- Holds a flat filter cloth, 0.3 mm thick, in a pool cleaner. The owner lifts it out by hand to rinse it.
- Datum: centre of the frame, at its underside.
- Below: a tray ledge with an eight-sided opening, its corners at (±104, ±100) and (±68, ±168) mm. The pocket round it is 7.25 mm larger all round, and its deck is 18.5 mm above the datum.
- Above: a basket presses down at 3 mm height. Its foot is 4.8 mm larger than the opening all round, and its wall leans out by 1°. Its floor has a solid cross, at least 9 mm wide, on both centre lines, and elsewhere bars with slots 7 mm wide between them.
- Load: up to 0.1 bar upward on a clogged cloth, which also pulls the edges inward.
- Chlorinated water, 10 to 40 °C.
- 20,000 a year.

The cloth has to stay flat and its edge must not creep inward, so I mould the frame in PP straight round the cut cloth. PP shrinks by about 1.5% as it cools, 5 mm over the frame's length, which would leave the cloth slack, so the mould has to hold the cloth stretched by as much. The rim is 7 mm wide and 3 mm thick, and the cloth reaches 4 mm into it at mid-thickness.

At 0.1 bar the 650 cm² of cloth lifts with 650 N. A 3 mm frame can't carry that alone, so the basket takes the load: the cloth lifts by 1.35 mm and lies against the bars of its floor, and a 5 mm cross in the frame lies under the floor's solid cross.

The inward pull is taken by ten tabs that stand just outside the basket's foot. They are 10 mm wide and 1.2 mm thick at the tip, with about 0.4 mm of clearance to the leaning wall. When the cloth pulls, the tabs rest against the basket and the rim can bow no further. They rise to 20.5 mm, 2 mm above the tray's deck, so fingers can take hold of them and lift the frame out.

The model, in CadQuery:

```python
"""Mesh frame. Its tabs stand round the basket's foot: they hold the rim against the pull of the mesh, and lift it out of the tray."""

import math
import cadquery as cq

DRAFT = 0.7
WHEEL_R = 82.5
RIM_Z = WHEEL_R
MESH_CORNERS, MESH_Z, FRAME_W, FRAME_T, MESH_T = [(104, 100), (68, 168)], 66, 7, 3, 0.3
TAB_X, TAB_Y, TAB_W, TAB_T = 52, 89, 10, 1.2
TRAY_T = 2


def tan(degrees):
    return math.tan(math.radians(degrees))


def block(width, depth, root, tip, draft=DRAFT):
    """A drafted block with these sizes at its tip."""
    g = abs(tip - root) * tan(draft)
    return (
        cq.Workplane("XY", origin=(0, 0, root))
        .rect(width + 2 * g, depth + 2 * g)
        .workplane(offset=tip - root)
        .rect(width, depth)
        .loft(ruled=True)
    )


def mesh_corners(grow):
    """The two corners of a quarter of the mesh's outline, grown outward."""
    (x0, y0), (x1, y1) = MESH_CORNERS
    slant = math.degrees(math.atan2(x0 - x1, y1 - y0))
    return [(x0 + grow, y0 + grow * tan(slant / 2)), (x1 + grow * tan(45 - slant / 2), y1 + grow)]


def octagon(grow):
    """The mesh's outline, grown outward."""
    quarter = mesh_corners(grow)
    half = quarter + [(-x, y) for x, y in quarter[::-1]]
    return half + [(-x, -y) for x, y in half]


(side, _), (_, end) = mesh_corners(FRAME_W - 0.3 - TAB_T / 2)
tab = block(TAB_T, TAB_W, FRAME_T, RIM_Z + TRAY_T + 2 - MESH_Z)
end_tab = tab.rotate((0, 0, 0), (0, 0, 1), 90)

frame = (
    cq.Workplane("XY")
    .polyline(octagon(FRAME_W)).close()
    .extrude(FRAME_T)
    .cut(cq.Workplane("XY").polyline(octagon(0)).close().extrude(FRAME_T))
)
for x, y in ((2.5, MESH_CORNERS[1][1] + 1), (MESH_CORNERS[0][0] + 1, 2.5)):
    frame = frame.union(cq.Workplane("XY").rect(2 * x, 2 * y).extrude(FRAME_T))
frame = frame.cut(
    cq.Workplane("XY", origin=(0, 0, (FRAME_T - MESH_T) / 2))
    .polyline(octagon(FRAME_W - 3)).close()
    .extrude(MESH_T)
)
frame = frame.union(
    cq.Workplane("XY").rarray(2 * side, TAB_Y, 2, 3).eachpoint(lambda loc: tab.val().moved(loc))
)
frame = frame.union(
    cq.Workplane("XY").rarray(2 * TAB_X, 2 * end, 2, 2).eachpoint(lambda loc: end_tab.val().moved(loc))
)

result = frame
```
